- Leads magnetic flux of up to 0.8 mWb from six fixed magnets across a plain air gap into a turning ring.
- Datum: the floor of an aluminium drum with a 77 mm bore, in which the part is centred.
- The turning ring is 50.2 mm across, from 0.5 to 4.0 mm above the floor. The radial gap is to be 0.2 mm.
- The magnets span 68.2 to 76.8 mm diameter and stand at 4.0 mm.
- A coil former, 68 mm across, starts at 3.5 mm and must be centred here.
- Four M2 screws pass through on a 72 mm circle, at 64°, 124°, 244° and 304°. A 2 mm m6 dowel on that circle at 184° is held by this part.
- A terminal block for the coil's wires is bonded on at 4°, in the gap between two magnets, and stands at 4.0 mm like them.
- Launch load 40 g; vacuum; −50 to +70 °C.
- Ten pieces a year.

Flux must spread from the magnets to a smaller gap, so the part is a flat ring of mild steel S235. It is turned and drilled. Its outside and bore are ground in one holding, because their concentricity sets the air gap. Then it is plated with 0.005 mm of chemical nickel against rust, and the dowel's hole is reamed last. Paint won't do: at 0.03 mm a side it would add 0.06 mm to the outside, twice the play in the drum. The sizes below hold after plating, so the outside is ground 0.01 mm smaller and the bore 0.01 mm larger.

The outside is 76.97 mm, 0.03 mm under the drum's bore. The bore is 50.6 mm, for the 0.2 mm gap. The ring is 4 mm thick under the magnets. A recess 68.1 mm across and 0.5 mm deep centres the coil former and leaves a 3.5 mm web.

The tightest flux section is the bore's edge, 3.1 mm wide between its chamfers: 0.8 mWb / (π × 50.6 × 3.1 mm²) = 1.6 T, close to the steel's knee but still usable.

The screws pass through 2.2 mm holes. The dowel's hole is reamed to 2.0 mm, so it grips the m6 pin.

CAD program (CadQuery, mm):

```python
"""Rear pole ring."""

from math import cos, radians, sin
import cadquery as cq

HOUSING_PLAY = 0.03  # H7/g6: ground pilots in the fine-bored drum
BOND_PLAY = 0.1
RETURN_GAP = 0.2
EDGE = 0.2
LEAD_IN = 0.3
M2 = 2
M2_5 = 2.5
CLEARANCE = {M2: 2.2, M2_5: 2.7}  # ISO 273, fine
DOWEL_D = 2
DRUM_BORE = 77
RING_D = 50.2
POLE_D = DRUM_BORE - HOUSING_PLAY  # piloted in the drum
REAR_POLE_T = 4
REAR_POLE_WEB = 3.5
REAR_POLE_BORE = RING_D + 2 * RETURN_GAP
MAGNETS = 6
TERMINAL_ANGLE = 4  # the gaps between the magnets take the terminal block, the dowel opposite it, and the four screws
POLE_CIRCLE = 72
POLE_DOWEL_ANGLE = TERMINAL_ANGLE + 180
FORMER_D = 68
REAR_POLE_RING = [
    (REAR_POLE_BORE, 0, EDGE), (POLE_D, 0, LEAD_IN), (POLE_D, REAR_POLE_T, EDGE),
    (FORMER_D + BOND_PLAY, REAR_POLE_T, EDGE), (FORMER_D + BOND_PLAY, REAR_POLE_WEB), (REAR_POLE_BORE, REAR_POLE_WEB, EDGE),
]


def polar(radius, angle):
    return radius * cos(radians(angle)), radius * sin(radians(angle))


def on_circle(diameter, angles):
    return [polar(diameter / 2, angle) for angle in angles]


def spaced(count, start=0):
    return [start + k * 360 / count for k in range(count)]


POLE_SCREW_HOLES = on_circle(POLE_CIRCLE, [gap for gap in spaced(MAGNETS, TERMINAL_ANGLE) if gap not in (TERMINAL_ANGLE, POLE_DOWEL_ANGLE)])
POLE_DOWEL_HOLE = polar(POLE_CIRCLE / 2, POLE_DOWEL_ANGLE)


def half_section(corners):
    """The sketch that a turned piece is revolved from."""
    points = [(d / 2, z) for d, z, *_ in corners]
    section = cq.Sketch().polygon(points + points[:1])
    for d, z, *size in corners:
        if size:
            section.vertices(cq.selectors.NearestToPointSelector((d / 2, z, 0))).chamfer(size[0]).reset()
    return section


ring = (
    cq.Workplane("XZ")
    .placeSketch(half_section(REAR_POLE_RING))
    .revolve(360, (0, 0, 0), (0, 1, 0))
    .faces(">Z")
    .workplane(origin=(0, 0, 0))
    .pushPoints(POLE_SCREW_HOLES)
    .hole(CLEARANCE[M2])
    .pushPoints([POLE_DOWEL_HOLE])
    .hole(DOWEL_D)  # grips the m6 dowel
)

result = ring
```
